Design the propeller that drives an underwater thruster ahead when it turns anticlockwise, seen from behind, at 3000 rpm with 0.25 N m, or 0.45 N m for seconds; it should give at least 12 N in fresh water. It slips from behind over a rotor 36 mm across and bears on the rotor's after face, the datum, where two M3 threads lie 11.5 mm to each side of the axis. The duct's bore is 78 mm from 6 to 34 mm ahead of the datum, a fixed hub of 41 mm diameter begins at 27 mm, and a tail cone with a 37.3 mm centring bore follows behind. Six are needed a year.

The hub is a cup, 41 mm outside to run flush with the fixed hub, with a 36.3 mm bore over the rotor. It ends 1 mm short of the fixed hub. Its 3 mm floor takes the two screws, and a 37 mm step behind centres the tail cone.

Three left-handed blades reach 76 mm across, 1 mm from the duct. They sit 15 mm ahead of the datum, so they stay inside the straight bore. The pitch is 85 mm from root to tip: 0.25 N m x 2π / 0.085 m gives 18.5 N before blade losses, against 12 N asked.

The blades widen outward to about 34 mm and thin from about 4 mm at the hub to 2.2 mm. At 0.25 N m each carries 6 N, some 11 mm from its root, or about 2 MPa; at 0.45 N m it is 11 N and about 4 MPa. Sintered nylon holds that, and makes the twisted blades without a mould.

The part in FreeCAD (millimetres):

```python
"""Left propeller."""

import math
import FreeCAD as App
import Part
from FreeCAD import Vector

M3_CLEAR = 3.4
LEAD_IN = 0.4
HUB_D = 41
HUB_AFT = 7
HUB_WALL = 3
REGISTER_D, REGISTER_H, PRINT_PLAY = 37, 1.5, 0.3  # the tail cone centres on this step
MOTOR_SCREW_R = 11.5
RING_D = 36
BELL_Z = -20
PROP_D, PROP_PITCH, BLADES, BLADE_Z = 76, 85, 3, 15
BLADE_ROWS = [(15, 22, 4.4), (23, 25, 3.6), (31, 30, 2.8), (39, 34, 2.2)]  # radius, chord, thickness
PROP_HUB_L = HUB_AFT - 1 - BELL_Z
MOTOR_HOLES = [(0, MOTOR_SCREW_R), (0, -MOTOR_SCREW_R)]
ORIGIN = Vector(0, 0, 0)
Z_AXIS = Vector(0, 0, 1)


def half_section(*points):
    """A section of (radius, z), to revolve about Z."""
    corners = [Vector(r, 0, z) for r, z in points]
    return Part.Face(Part.makePolygon(corners + corners[:1]))


hand = -1

sections = []
for r, chord, thick in BLADE_ROWS:
    angle = hand * math.atan2(PROP_PITCH, 2 * math.pi * r)
    center = Vector(r, 0, BLADE_Z)
    along = Vector(0, math.cos(angle), math.sin(angle))
    across = Vector(0, -math.sin(angle), math.cos(angle))
    ellipse = Part.Ellipse(center + along * (chord / 2), center + across * (thick / 2), center)
    sections.append(Part.Wire(ellipse.toShape()))
blade = Part.makeLoft(sections, True, False, False, 8)
tip_cylinder = Part.makeCylinder(PROP_D / 2, 2 * PROP_HUB_L).rotated(ORIGIN, Z_AXIS, 180)
blade = blade.common(tip_cylinder)

r, bore, step = HUB_D / 2, (RING_D + PRINT_PLAY) / 2, REGISTER_H - HUB_WALL
prop = half_section(
    (0, -HUB_WALL),
    (REGISTER_D / 2 - LEAD_IN, -HUB_WALL),
    (REGISTER_D / 2, LEAD_IN - HUB_WALL),
    (REGISTER_D / 2, step),
    (r, step),
    (r, PROP_HUB_L),
    (0, PROP_HUB_L),
).revolve(ORIGIN, Z_AXIS, 360)
prop = prop.multiFuse([blade.rotated(ORIGIN, Z_AXIS, (180 + 360 * i) / BLADES) for i in range(BLADES)])
prop = prop.cut(
    half_section(
        (0, 0),
        (bore, 0),
        (bore, PROP_HUB_L - LEAD_IN),
        (bore + LEAD_IN, PROP_HUB_L),
        (0, PROP_HUB_L),
    ).revolve(ORIGIN, Z_AXIS, 360)
)
for x, y in MOTOR_HOLES:
    prop = prop.cut(Part.makeCylinder(M3_CLEAR / 2, HUB_WALL, Vector(x, y, -HUB_WALL)))

result = prop
Part.show(result)
```
